We need 4,000 a year of the back of an outdoor network switch, which hangs the unit on a bracket against 150 N of wind, carries its board and gives 44 W to still air. With x from the centre line, y up and z forward, six M5 bracket screws meet it at x = 0 and ±67.65, y = 151 and 267, z = -32.5; the board lies at z = 20 on ten M3 screws, a chip's heat block at z = -5, a pad for four module sinks at z = -8, and converters and a processor need cooling too. A plastic shell closes the front from y = 32 to 304 on a joint at z = -12 + 0.03y, plus 0.17 per mm beyond x = ±59, with twelve 3.5 mm screws and a sponge seal, 3.2 x 3.5, along x = ±78.2 and from y = 40.7 to 280. Three cable glands enter through the shell's foot, with upright axes at x = 0, z = 1.2 and at x = ±52.5, z = 5.5; round the middle one the joint steps back by up to 10 mm. The back also holds a 1.5 mm port plate, whose lower face is at y = 132, a cap by two M3 screws from above at x = ±85.5, y = 304, z = 10, and an M4 earth screw at x = 43.05, y = 58, z = -25.5.

Still air must take 44 W, so surface comes first. Pressure die-casting in A380 gives fins, walls, board posts and heat seats in one piece. Twelve upright fins bring the outside to about 0.15 m²; at 10 W/m²K that is a rise of 29 K. They are 2 mm at the tip with 1.5 degrees of draft. Their pitch is 12.3, a fraction of the bracket's 67.65, so the outer bosses stand in line with the outermost fins.

Post tips, five pedestals and the seats are milled in one set-up, because their heights set the squeeze of the thermal pads. Two posts between the module cages are milled down to 5 mm for room.

The seal's groove is 3.6 wide and 2.4 deep, which squeezes the sponge 31%. All shell screws stand outside it. The M5 holes lie inside it, so they are blind, with about 3 mm of metal left behind them.

The part in build123d (millimetres):

```python
"""Chassis."""

from functools import cache
from math import hypot, radians, tan
from build123d import *

WIDTH = 196.5
DRAFT = 0.7
WIDEST_AT = 255
SIDE_BOW = 2050
FRONT_RADII = [(-30, 42), (155, 19), (340, 6)]  # height, radius of the front corners
CASE_FOOT = 32
DOOR_SEAM = 140
CAP_SEAM = 304
PART_Z, PART_LEAN, PART_RISE, BACK_FLAT = -12, 0.03, 0.17, 59  # where shell and chassis meet
BULGE, BULGE_TOP, BULGE_FADE = 10, 11, 0.16  # the parting steps back round the middle gland
GLAND_WALL = 39.8
NUT_Y = 43.1
SEAL_WALL = 1.8
SEAL_X = 78.2
SEAL_TOP = 280
SEAL_PATH = [(72.2, GLAND_WALL + SEAL_WALL / 2), (72.5, 55), (76.8, 58.5), (SEAL_X, 128), (SEAL_X, SEAL_TOP)]  # steps out, so that a module goes straight into port 4
GROOVE = 3.6
GROOVE_DEPTH = 2.4
LAND = 1.3
SIDE_GLAND = (52.5, 5.5)
MIDDLE_GLAND = (0, 1.2)
COLLAR = (39, 4)
NUT_ROOM, FLANGE_ROOM = 17.2, 24.1  # radii that the corners of a lock nut and of the middle gland need
SIDE_GLANDS = [(s * SIDE_GLAND[0], SIDE_GLAND[1]) for s in (-1, 1)]
CAP_SCREW = (85.5, 10)
CAST_WALL, CAST_RIM, CAST_FLOOR, CAST_DRAFT, BACK_FOOT, BACK_TOP = 3, 4.5, 5.5, 1.5, -16.3, -24
RECESS_X, RECESS_TOP = 74.5, 296
FIN_PITCH, FIN, FIN_TIP, FIN_FEET = 12.3, 2, -31, [56, 59, 65, 73, 88]
MOUNT_X, MOUNT_ROWS, MOUNT_Z, MOUNT_BOSS = 5.5 * FIN_PITCH, (151, 267), -32.5, 9.4
NOTCH, NOTCHES = (15, 3), [(119.5, 180.5, 236), (), MOUNT_ROWS, MOUNT_ROWS, MOUNT_ROWS]  # room for the bracket that is bolted to the bosses
LOW_FIN = [(103, -13), (115, -26), (132, -26), (132.5, -20), (168, -20), (168.5, -25), (176, -28), (192, -28), (192.5, FIN_TIP),
           (225.5, FIN_TIP), (226, -28), (242, -28), (249, -23), (249.5, -20), (280, -20), (288, -14)]
EARTH, GUSSET_PITCH = (3.5 * FIN_PITCH, 58, -25.5), 10.4
SCREW_ROWS, SCREW_EDGE, FOOT_SCREW, SCREW_FLANGE = [52 + 59 * i for i in range(5)], 8.5, (30, 35.2), 2.2
SCREW_HOLE, COUNTERBORE = 4.4, 7.8
CRADLE = (7.6, 11, 2)
BOARD_Z = 20
PLATE_Y = 132
PLATE_T = 1.5
PLATE_X = 75.8
PORT_PITCH = 25
PORTS = [-10 + PORT_PITCH * i for i in range(4)]
CHIP_AT = (2 * FIN_PITCH, 225)
BLOCK_SCREW = 1.5 * FIN_PITCH
BLOCK_SEAT = [(CHIP_AT[0] + a * 24, CHIP_AT[1] + b * 15) for a, b in ((-1, -1), (1, -1), (1, 1), (-1, 1))]
BLOCK_Z = -5
CHIP_PAD = 1.5
CHIP_SQUEEZE = 0.25
SINK_Z = -8
CONVERTER_AT, CONVERTER, REGULATORS, REGULATOR = (-60, 226), (25.4, 50.8, 10.2), [(-7, 256), (-34, 260)], (15, 9, 5)
CPU_AT, CPU, PEDESTAL = (-32, 232), (13, 13, 1.5), (13, 6)
PEDESTALS = [(x, y, BOARD_Z - part[2] - CHIP_PAD * (1 - CHIP_SQUEEZE)) for part, places in  # cast ribs that cool these parts through pads
             ((CONVERTER, [(CONVERTER_AT[0], CONVERTER_AT[1] + s * 12) for s in (-1, 1)]), (REGULATOR, REGULATORS), (CPU, [CPU_AT])) for x, y in places]
PORT_POSTS, PORT_POST = [(x + PORT_PITCH / 2, 140.5) for x in PORTS[::2]], (5, 11)  # milled to this diameter and length between the cages
POSTS = [*PORT_POSTS, (-46.5, 148.5), (-41, 203), (-68, 256), (68, 256),
         *[(CHIP_AT[0] + a * 19, CHIP_AT[1] + b * 21) for a in (-1, 1) for b in (-1, 1)]]  # four hold the chip on its pad
CAGE_Y = 131
CAGE_STOP = 48
SINK = (17, 33)
SINK_AT = CAGE_STOP - 1 - SINK[1] / 2
SINK_SEAT = (PORTS[0] - SINK[0] / 2, PORTS[-1] + SINK[0] / 2, *[CAGE_Y + SINK_AT + s * (SINK[1] / 2 + 0.5) for s in (-1, 1)])
UP = (Align.CENTER, Align.CENTER, Align.MIN)
CUT, KEEP = Mode.SUBTRACT, Mode.INTERSECT


def half_width(y):
    return WIDTH / 2 - (y - WIDEST_AT) ** 2 / (2 * SIDE_BOW)


def parting(x, y):
    return PART_Z + PART_LEAN * y + PART_RISE * max(abs(x) - BACK_FLAT, 0)


def floor(y):
    """The chassis's outer face between the fins."""
    return parting(0, y) - CAST_FLOOR


def both(points):
    """A right half and its mirror image, as one outline."""
    return [*points, *[(-x, y) for x, y in reversed(points)]]


def rectangle(x0, x1, y0, y1):
    return [(x0, y0), (x1, y0), (x1, y1), (x0, y1)]


CASE_SCREWS = [(s * x, y) for x, y in [*[(half_width(y) - SCREW_EDGE, y) for y in SCREW_ROWS], FOOT_SCREW] for s in (-1, 1)]
TAPPED = {  # mouth, way in, thread, its length
    "mounts": ([(x, y, MOUNT_Z) for x in (-MOUNT_X, 0, MOUNT_X) for y in MOUNT_ROWS], (0, 0, 1), 5, 10),
    "earth": ([EARTH], (0, 0, 1), 4, 7),
    "posts": ([(x, y, BOARD_Z) for x, y in POSTS], (0, 0, -1), 3, 7.5),
    "block": ([(CHIP_AT[0] + s * BLOCK_SCREW, CHIP_AT[1], BLOCK_Z) for s in (-1, 1)], (0, 0, -1), 3, 7),
    "cap": ([(s * CAP_SCREW[0], CAP_SEAM, CAP_SCREW[1]) for s in (-1, 1)], (0, -1, 0), 3, 7),
}
PITCH = {3: 0.5, 4: 0.7, 5: 0.8}


def prism(outline, z0, z1, draft=0, grow=0, r=0):
    """An outline at z0, grown and rounded, that narrows by draft toward z1."""
    with BuildPart() as piece:
        for z, more in ((z0, grow), (z1, grow - abs(z1 - z0) * tan(radians(draft)))):
            with BuildSketch(Plane.XY.offset(z)) as section:
                Polygon(*outline, align=None)
                if r:
                    fillet(section.vertices(), r)
                if more:
                    offset(amount=more, kind=Kind.INTERSECTION)
        loft(ruled=True)
    return piece.part


def peg(x, y, z0, z1, d, draft=DRAFT):
    """A round boss or core pin, d across at its tip z1."""
    length, base = abs(z1 - z0), Plane((x, y, z0), z_dir=(0, 0, z1 - z0))
    return Solid.make_cone(d / 2 + length * tan(radians(draft)), d / 2, length, base) if draft else Solid.make_cylinder(d / 2, length, base)


def across(profile, x0, x1):
    """A profile in y and z, from x0 to x1."""
    with BuildPart() as piece:
        with BuildSketch(Plane.YZ.offset(x0)):
            Polygon(*profile, align=None)
        extrude(amount=x1 - x0, dir=(1, 0, 0))
    return piece.part


def along(section, y0, y1, lean=0):
    """A section in x and z, from y0 to y1, that comes forward by lean."""
    with BuildPart() as piece:
        with BuildSketch(Plane.XZ.offset(-y0)):
            Polygon(*section, align=None)
        extrude(amount=(y1 - y0) * hypot(1, lean), dir=(0, 1, lean))
    return piece.part


def above(y):
    """All above a seam at height y, which rises by the draft toward the front."""
    rise = 90 * tan(radians(DRAFT))
    return across([(y - rise, -90), (y + rise, 90), (400, 90), (400, -90)], -160, 160)


def bulge(shift):
    z = parting(0, 0) + shift - BULGE - (BULGE_FADE - PART_LEAN) * CASE_FOOT
    return along(both([(BULGE_TOP, z), (BULGE_TOP + 26, z + 20)]), 0, 125, BULGE_FADE)


@cache
def behind(shift=0):
    """All behind the joint between shell and chassis."""
    section = both([(160, -110), *[(x, parting(x, -40) + shift) for x in (160, BACK_FLAT)]])
    return along(section, -40, 380, PART_LEAN) - bulge(shift)


def band(outline, inner, outer, z0=-40, z1=40, draft=0):
    """A wall that follows an outline, and thickens by draft toward z1."""
    return prism(outline, z0, z1, -draft, outer, 5) - prism(outline, z0, z1, draft, inner, 5)


@cache
def tub(depth):
    """The chassis without its fins, depth under its skin: rim, slanted shoulders, and a recess for the fins."""
    with BuildPart() as form:
        for y, _ in FRONT_RADII:
            w, back = half_width(y), BACK_FOOT + (BACK_TOP - BACK_FOOT) * (y - CASE_FOOT) / (CAP_SEAM - CASE_FOOT)
            rim = parting(w, y) - CAST_RIM + depth * 0.6
            with BuildSketch(Plane.XZ.offset(-y)):
                Polygon(*both([(BACK_FLAT, back + depth), (w - depth * 0.8, rim), (w - depth * 0.8 + 1, rim + 20)]), align=None)
        loft()
        slope = RECESS_TOP + BACK_TOP - floor(RECESS_TOP) + 2
        recess = across([(20, floor(20) + depth), (slope + depth / 2, floor(slope) + depth), (slope + depth * 1.5 + 35, floor(slope) - 40), (20, -50)], -90, 90)
        add(recess & prism(rectangle(-RECESS_X - depth, RECESS_X + depth, 0, 400), -12, -60, -3) + prism(rectangle(-RECESS_X - depth, RECESS_X + depth, 0, 400), -12, 8, 3), mode=CUT)
        add(bulge(depth - CAST_FLOOR) & prism(rectangle(-40, 40, 0, 125), -50, -5))
    return form.part


def fin(x, profile):
    half, root = FIN / 2, FIN / 2 + 27 * tan(radians(CAST_DRAFT))
    with BuildPart() as piece:
        add(along([(x - half, FIN_TIP), (x + half, FIN_TIP), (x + root, FIN_TIP + 27), (x - root, FIN_TIP + 27)], 30, CAP_SEAM))
        add(across([(profile[0][0] - 1, -4), *profile, (profile[-1][0] + 1, -4)], x - 5, x + 5), mode=KEEP)
    return piece.part


def screw_seat(x, y):
    """The two lowest screws lie so near the groove that their seats stay behind its floor."""
    return parting(x, y) - (GROOVE_DEPTH + 1.2 if y < GLAND_WALL else SCREW_FLANGE + 0.6 if y > DOOR_SEAM else SCREW_FLANGE)


def gland_room():
    """Lets the lock nuts and the middle gland end at any angle."""
    start = Plane((MIDDLE_GLAND[0], CASE_FOOT - 1, MIDDLE_GLAND[1]), z_dir=(0, 1, 0))
    return [Solid.make_cylinder(FLANGE_ROOM, GLAND_WALL - COLLAR[1] - CASE_FOOT + 1.5, start),
            *[prism(rectangle(x - 10.5, x + 10.5, CASE_FOOT - 1, NUT_Y + 3), z - NUT_ROOM, 0, -CAST_DRAFT) for x, z in SIDE_GLANDS]]


def chassis_casting(stock=0):
    """With stock on the faces that set the squeeze of the thermal pads."""
    with BuildPart() as room:
        add(tub(CAST_WALL) & above(SEAL_PATH[0][1]))
        add(band(both(SEAL_PATH), -GROOVE / 2 - LAND + 0.1, GROOVE / 2 + LAND - 0.1, 5, -26, 1), mode=CUT)
        add([peg(x, y, -20, 5, 12, 2) for x, y in CASE_SCREWS[:-2]], mode=CUT)
        add([prism(rectangle(x / abs(x) * SEAL_X, x, y - 4.5, y + 4.5), 5, -20, -2) for x, y in CASE_SCREWS[4:8]], mode=CUT)
    with BuildPart() as chassis:
        add(tub(0))
        for i, (foot, notches) in enumerate(zip(FIN_FEET, NOTCHES)):
            cuts = [(y + a * NOTCH[0] / 2, FIN_TIP + b * NOTCH[1]) for y in notches for a, b in ((-1, 0), (-0.95, 1), (0.95, 1), (1, 0))]
            profile = [(foot - 18, -14), (foot, FIN_TIP), *cuts, (RECESS_TOP - 10, FIN_TIP), (RECESS_TOP, BACK_TOP + 1)]
            add([fin(s * (i + 0.5) * FIN_PITCH, profile) for s in (-1, 1)])
        add([fin(s * MOUNT_X, LOW_FIN) for s in (-1, 1)])
        # Bracket bosses with their ribs, and the earth boss
        for y in MOUNT_ROWS:
            add(prism(rectangle(-FIN_PITCH / 2, FIN_PITCH / 2, y - 5, y + 5), MOUNT_Z, -4, -1))
            for s in (-1, 1):
                add([peg(s * MOUNT_X, y, -4, MOUNT_Z, MOUNT_BOSS, 1), prism(rectangle(s * MOUNT_X - 4, s * MOUNT_X + 4, y - 5, y + 5), MOUNT_Z, -4, -1)])
                gusset = along([(s * (MOUNT_X - FIN_PITCH), -4), (s * (MOUNT_X - FIN_PITCH), MOUNT_Z), (s * (MOUNT_X + 7), MOUNT_Z), (s * (MOUNT_X + 17), -4)], y - 10, y + 10)
                add([gusset & prism(rectangle(-90, 90, at - FIN / 2, at + FIN / 2), MOUNT_Z, -4, -1) for at in (y - GUSSET_PITCH / 2, y + GUSSET_PITCH / 2)])
        add(peg(*EARTH[:2], -12, EARTH[2], 9, CAST_DRAFT))
        add([peg(x, y, -8, z - 12, 6, CAST_DRAFT) for x, y, z in TAPPED["block"][0]])
        add(behind(), mode=KEEP)
        add(room.part, mode=CUT)
        add(gland_room(), mode=CUT)
        add(band(both(SEAL_PATH), -GROOVE / 2, GROOVE / 2) - behind(-GROOVE_DEPTH), mode=CUT)
        for x, y in CASE_SCREWS:  # the two at the foot are open to the edge, where a web would be too thin to cast
            for d, z in ((COUNTERBORE, screw_seat(x, y)), (SCREW_HOLE, parting(x, y) + 0.8)):
                add(peg(x, y, -35, z, d, 2) if y > GLAND_WALL else prism(rectangle(x - d / 2, x + d / 2, 20, y + d / 2), z, -35, -2, r=d / 2 - 0.1), mode=CUT)
        for s in (-1, 1):  # guides for the port plate
            add(prism(rectangle(s * (PLATE_X - 2.5), s * PLATE_X, PLATE_Y - 4, PLATE_Y - 0.5), 1, -11, -CAST_DRAFT))
        # Inside: two cradles that locate the shell, board posts, heat seats, the port plate's slot and lugs for the cap
        for x, y in CASE_SCREWS[4:6]:
            z = parting(x, y) - 1.5
            ring = peg(x, y, z, z + 1.5 + CRADLE[2], CRADLE[1], 3) - peg(x, y, z + 5, z - 0.1, CRADLE[0], 6)
            add(ring & prism(rectangle(0, x * 1.02, y - 10, y + 10), z - 1, z + 5, 3))
        add([peg(x, y, floor(y) + 1.5, BOARD_Z + stock, 6, 1.2) for x, y in POSTS])
        add([prism(rectangle(x - PEDESTAL[0] / 2, x + PEDESTAL[0] / 2, y - PEDESTAL[1] / 2, y + PEDESTAL[1] / 2), z + stock, floor(y) + 1.5, -1.2, r=1) for x, y, z in PEDESTALS])
        add(prism(rectangle(*SINK_SEAT), SINK_Z + stock, SINK_Z - 3, -10))
        add(prism(BLOCK_SEAT, BLOCK_Z + stock, BLOCK_Z - 4, -10))
        add(across([(PLATE_Y - 6, -11.5), (PLATE_Y - 1.6, -5.6), (PLATE_Y - 0.3, -5.6), (PLATE_Y - 0.15, -10.5), (PLATE_Y + PLATE_T + 0.15, -10.5),
                    (PLATE_Y + PLATE_T + 0.3, -7), (PLATE_Y + PLATE_T + 1.8, -7), (PLATE_Y + PLATE_T + 2.2, -11.5)], -SEAL_X + GROOVE / 2 + 0.5, SEAL_X - GROOVE / 2 - 0.5))
        for x, y, z in TAPPED["cap"][0]:
            add(prism(rectangle(x - 3, x + 3, y - 5.5, y + 1), z + 4.5, -12, -1) & (tub(1.5) + prism(rectangle(-99, 99, 290, 310), 0, 20)))
        add(prism(rectangle(-110, 110, CASE_FOOT, CAP_SEAM), -50, 40), mode=KEEP)
        for x, y, z in TAPPED["mounts"][0]:  # cored from both ends
            add([peg(x, y, z, z + 10, 3.2, 1.5), peg(x, y, 0, z + 15, 4.5, 2.5)], mode=CUT)
    return chassis.part


with BuildPart() as chassis:
    add(chassis_casting())
    for x, y in PORT_POSTS:
        add(peg(x, y, BOARD_Z - PORT_POST[1], BOARD_Z + 1, 9, 0) - peg(x, y, 0, BOARD_Z + 2, PORT_POST[0], 0), mode=CUT)
    for mouths, way, d, length in TAPPED.values():
        with Locations(*[Plane(at, z_dir=way) for at in mouths]):
            Cylinder(d / 2, length, align=UP, mode=CUT)
            Cylinder((d - PITCH[d]) / 2, length + 2 * PITCH[d], align=UP, mode=CUT)

result = chassis.part
```
